A compact five-stage gearbox needs its second intermediate gear, 300,000 a year. All heights start at the steel plate below the gears; the cover is at 10.0, and the gear should float 0.3 mm between them.

- Bearing: fixed hardened pin, 2.0 mm, greased for life.
- Input: a 16-tooth pinion, module 0.4, shift +0.35, 10.6 mm away, face 3.3 to 9.5.
- The input gear also carries a wheel of 8.26 mm tip radius at 1.7 to 3.3, which must pass this gear freely.
- Output: a 29-tooth wheel, module 0.5, shift -0.35, 10.0 mm away, face 5.2 to 7.6, with a tooth force of 6.5 N.
- Pressure angle 20°; speed 70 to 84 rpm.

The centre distances settle the teeth: 53 - 16 = 37 on the wheel, and 40 - 29 = 11 on the pinion. Eleven teeth would be undercut, and a shift of 0.35 module practically removes that.

On the pinion, 6.5 N / (2.4 × 0.5) is 5.4 MPa, which becomes about 27 MPa at the root. That leaves little reserve in an unfilled plastic over a long life, so the gear is moulded in glass-filled nylon.

The wheel sits high, at 8.0 to 9.4, and clears the output wheel by 0.4 mm, more than the float. The pinion fills 4.8 to 8.0.

Below it the hub slims to 1.9 mm radius. The neighbour's large wheel passes 2.34 mm from this axis, so a 2.6 mm hub would foul it. The hub runs from 0 to 9.7 and gives the pin a long bearing, in a 2.1 mm bore. A notch in its top keeps the gate's pip off the cover.

The part in FreeCAD (millimetres):

```python
"""Second gear."""

from math import acos, cos, degrees, pi, radians, sin, tan

import FreeCAD as App
import Part
from FreeCAD import Vector


def polar(r, angle):
    return Vector(r * cos(radians(angle)), r * sin(radians(angle)), 0)


SHEET = 1.0
PLATE_Z = 12.0
DECK_Z = PLATE_Z + SHEET
DRAFT = 0.6
COVER_Z = 23.0
MESHES = [(0.4, 13, 40), (0.4, 16, 37), (0.5, 11, 29), (0.6, 11, 31), (0.6, 13, 30)]  # module, pinion, wheel
PRESSURE_ANGLE, SHIFT, BACKLASH = radians(20), 0.35, 0.2  # shift and backlash in modules
PINION_Z = [(1.1, 3.7), (3.3, 9.5), (4.8, 8.0), (1.5, 5.2), (4.8, 9.5)]  # above the steel plate
WHEEL_Z = [(1.7, 3.3), (8.0, 9.4), (5.2, 7.6), (1.6, 4.8), (5.7, 9.2)]
END_FLOAT = 0.3
GEAR_PLAY = 0.1
HUB_R = 1.9
HUB_TOP = COVER_Z - DECK_Z - END_FLOAT
GATE_W, GATE_SINK = 1.4, 0.4  # a notch in the hub's top keeps the gate's pip under the thrust face
PIN_D = 2.0


def spline(points):
    curve = Part.BSplineCurve()
    curve.interpolate(points)
    return curve.toShape()


def gear_outline(module, teeth, shift):
    """Involute teeth with round roots, the first tooth on +x."""
    pitch = module * teeth / 2
    base, tip, root = pitch * cos(PRESSURE_ANGLE), pitch + module * (1 + shift), pitch - module * (1.25 - shift)

    def half_angle(r):
        roll = acos(min(1, base / r))
        at_pitch = (pi / 2 + 2 * shift * tan(PRESSURE_ANGLE) - BACKLASH / 2) / teeth
        return degrees(at_pitch + tan(PRESSURE_ANGLE) - PRESSURE_ANGLE - tan(roll) + roll)

    foot = root + 0.25 * module
    radii = [foot + (tip - foot) * k / 4 for k in range(5)]
    step = 360 / teeth
    edges = []
    for k in range(teeth):
        rising = [polar(r, k * step - half_angle(r)) for r in radii]
        falling = [polar(r, k * step + half_angle(r)) for r in radii[::-1]]
        next_foot = polar(foot, (k + 1) * step - half_angle(foot))
        edges += [
            spline(rising),
            Part.LineSegment(rising[-1], falling[0]).toShape(),
            spline(falling),
            Part.Arc(falling[-1], polar(root, (k + 0.5) * step), next_foot).toShape(),
        ]
    return Part.Face(Part.Wire(edges))


def pinion_outline(mesh):
    return gear_outline(MESHES[mesh][0], MESHES[mesh][1], SHIFT)


def wheel_outline(mesh):
    return gear_outline(MESHES[mesh][0], MESHES[mesh][2], -SHIFT)


stage = 2
foot = 0
hub_r = HUB_R

rims = [(wheel_outline(stage - 1), *WHEEL_Z[stage - 1]), (pinion_outline(stage), *PINION_Z[stage])]
bottom, top = min(rim[1] for rim in rims), max(rim[2] for rim in rims)

solids = []
for outline, low, high in rims:
    solids.append(outline.translated(Vector(0, 0, low)).extrude(Vector(0, 0, high - low)))
for start, end in ((bottom, foot), (top, HUB_TOP)):
    height = abs(end - start)
    end_r = hub_r - height * tan(radians(DRAFT))
    solids.append(Part.makeCone(hub_r, end_r, height, Vector(0, 0, start), Vector(0, 0, end - start)))
gear = solids[0].multiFuse(solids[1:]).removeSplitter()

gate = Part.makeBox(hub_r, GATE_W, GATE_SINK, Vector(0, -GATE_W / 2, HUB_TOP - GATE_SINK))
gear = gear.cut(gate)
hole = Part.makeCylinder((PIN_D + GEAR_PLAY) / 2, HUB_TOP - foot + 2, Vector(0, 0, foot - 1))
gear = gear.cut(hole)

result = gear.removeSplitter()
Part.show(result)
```
